Both flanks of a robot's forearm are open for their belt drives and need closing against coolant mist, 600 times a year. Each flank is a flat face, symmetric above and below the arm's centre line. It is rounded with a 41 mm radius about the wrist axis, grows to 100 mm high 140 mm behind it, and ends at 210 mm. The rim is 4.5 mm wide, but 13.5 mm across the rear end, and takes a 1 mm gasket. From the wrist axis, forward positive, M3 threads lie at 36.5 mm on the centre line, and at −32, −112 and −205 mm, respectively 38.5, 44 and 42 mm above and below it. Pulleys of up to Ø38 stand 10 mm above the face: one on the wrist axis, and a second one 96 mm behind it on one flank and 145.5 mm on the other.

One pattern can serve both flanks, because outline and screws are symmetric about the centre line. The room inside therefore runs on past both places of the second pulley.

The cover is 14.5 mm deep with a 3.5 mm wall. Over a gasket squeezed to 0.85 mm, its inside lies 11.9 mm above the face, so the pulleys have 1.9 mm free.

A356, sand-cast, suits 600 a year from a single cheap pattern. The flanks lean in by 11 mm, which also draws them from the sand, and the rim is faced.

Toward the elbow the roof sweeps down in a round scoop to a ledge 5 mm high, where the two rear screws sit. All seven heads bear in recesses of Ø6.5, 3 mm above the rim; the two on the ledge stand 1 mm proud of it.

The part in build123d (millimetres):

```python
"""Forearm cover. The origin lies on the arm's centre line, 402 mm behind the wrist axis; X points forward, and Z outward from the cover's rim."""

import math
from collections import namedtuple
from build123d import *

FOREARM = 402
BELT_SIDE, CABLE_SIDE = SIDES = (1, -1)
STOCK = 2
LEAD_IN = 0.5
CLEAR = {3: 3.4, 4: 4.5, 5: 5.5, 6: 6.6, 8: 9, 10: 11}
HEAD = {3: 5.5, 4: 7, 5: 8.5, 6: 10, 8: 13, 10: 16}
FORE_X = 192
FORE_WALL = 4.5
PRONG_R = 41
FORE = [(FORE_X + 5, -44, 5), (262, 250, 300), (FOREARM, 0, PRONG_R), (262, -250, 300), (FORE_X + 5, 44, 5)]
FORE_SCREWS = [(FOREARM + 36.5, 0), *((x, s * z) for s in SIDES for x, z in ((FORE_X + 5, 42), (290, 44), (370, 38.5)))]
Cover = namedtuple("Cover", "depth bevel wall rim screw seat")
FOREARM_COVER = Cover(14.5, 11, 3.5, FORE_WALL, 3, 3)


def below(z, x=0, y=0):
    return Pos(x, y, z) * Rot(180, 0, 0)


def up(z):
    return Pos(0, 0, z)


def spots(place, points):
    return [place * Pos(*p) for p in points]


def outline(circles, inset=0.0):
    """The face inside a band that is wrapped anticlockwise round circles (x, y, r)."""
    circles, runs = [(x, y, r - inset) for x, y, r in circles], []
    for (x0, y0, r0), (x1, y1, r1) in zip(circles, circles[1:] + circles[:1]):
        runs.append(math.atan2(y1 - y0, x1 - x0) - math.acos((r0 - r1) / math.hypot(x1 - x0, y1 - y0)))
    point = lambda c, a: Vector(c[0] + c[2] * math.cos(a), c[1] + c[2] * math.sin(a))
    edges = []
    for k, c in enumerate(circles):
        a, b = runs[k - 1], runs[k]
        turn = (b - a) % math.tau if c[2] > 0 else -((a - b) % math.tau)
        edges.append(Edge.make_three_point_arc(point(c, a), point(c, a + turn / 2), point(c, b)))
        edges.append(Edge.make_line(point(c, b), point(circles[(k + 1) % len(circles)], b)))
    return Face(Wire(edges))


def oblong(x0, x1, y0, y1, r):
    """The corner circles of a rounded rectangle."""
    return [(x0 + r, y0 + r, r), (x1 - r, y0 + r, r), (x1 - r, y1 - r, r), (x0 + r, y1 - r, r)]


def rod(place, d, length):
    """A cylinder that stands on a place; a negative length goes into it."""
    return place * up(min(length, 0)) * Solid.make_cylinder(d / 2, abs(length))


def cone(place, d0, d1, length):
    return place * Solid.make_cone(d0 / 2, d1 / 2, length)


def take(*solids):
    add(list(solids), mode=Mode.SUBTRACT)


Feature = namedtuple("Feature", "kind places d depth region")
FEATURES = []


def noted(kind, places, d=0, depth=0, region=None):
    FEATURES.append(Feature(kind, places if isinstance(places, list) else [places], d, depth, region))
    return FEATURES[-1].places


def faced(place, stock=STOCK + 3):
    """All that stands above a plane is milled away."""
    noted("face", place, depth=stock)
    take(rod(place, 1200, stock))


def bored(places, d, depth, seat=False):
    """A milled round recess; a seat is finished to H7 and has a lead-in."""
    places = noted("seat" if seat else "round", places, d, depth)
    take(*(rod(p, d, -depth) for p in places))
    if seat:
        take(*(cone(p * up(-LEAD_IN), d, d + 2 * LEAD_IN, LEAD_IN) for p in places))


def drill_shape(d, depth):
    """A drilled hole with its 140 degree point."""
    point = d / 2 * math.tan(math.radians(20))
    return Solid.revolve(Face(Wire.make_polygon([(0, 0, 0), (d / 2, 0, 0), (d / 2, 0, -depth), (0, 0, -depth - point)])), 360, Axis.Z)


def drilled(places, d, depth, kind="drill"):
    take(*(p * drill_shape(d, depth) for p in noted(kind, places, d, depth)))


def cast(skin, rooms=()):
    """The raw casting: its skin less its cores."""
    noted("cast", Pos(), region=(skin, rooms))
    add(skin)
    if rooms:
        take(*rooms)


def dome(circles, cover, inset, low):
    """The bevelled body of a cover, or with its wall as inset the room inside it."""
    slope = cover.bevel / (cover.depth - 2)
    lean, top = inset * math.hypot(1, slope), cover.depth - inset
    levels = [(low, 0 if not inset else cover.rim), (2, 0.2)] if not inset else [(low, max(lean, cover.rim) - 0.3), (2 + max(cover.rim - lean, 0) / slope, max(lean, cover.rim))]
    levels.append((top, lean + slope * (top - 2)))
    solid = Solid.make_loft([up(z) * outline(circles, i).outer_wire() for z, i in levels], ruled=True)
    return solid.fillet(6 - inset, solid.edges().group_by(Axis.Z)[-1])


def finish_cover(skin, hollow, cover, screws):
    """Bosses inside the bevel, the faced rim, and sunk screws."""
    room = hollow - [cone(Pos(*p, -STOCK - 2), HEAD[cover.screw] + 4, HEAD[cover.screw] + 6, cover.depth + 6) for p in screws]
    cast(skin, [max(room.solids(), key=lambda s: s.volume)])
    faced(below(0))
    bored(spots(up(cover.depth), screws), HEAD[cover.screw] + 1, cover.depth - cover.seat)
    drilled(spots(up(cover.seat), screws), CLEAR[cover.screw], cover.seat + 0.1)


c, ledge, scoop_x, scoop_r = FOREARM_COVER, 5, 150, 65
long = [(FORE_X - 30, -29.3, 19), *FORE[1:4], (FORE_X - 30, 29.3, 19)]
scoop = lambda grow, z: cone(Pos(scoop_x, 0, z), 2 * (scoop_r + grow), 2 * (scoop_r + grow + 24), 20)
with BuildPart() as skin:
    add(dome(long, c, 0, -1.5))
    take(scoop(0, ledge))
    extrude(up(-1.5) * outline(oblong(FORE_X, 500, -52, 52, 1)), 30, taper=2, mode=Mode.INTERSECT)
with BuildPart() as shell:
    finish_cover(skin.part, dome(long, c, c.wall, -2.5) - scoop(-4, -3), c, FORE_SCREWS)

result = shell.part
```
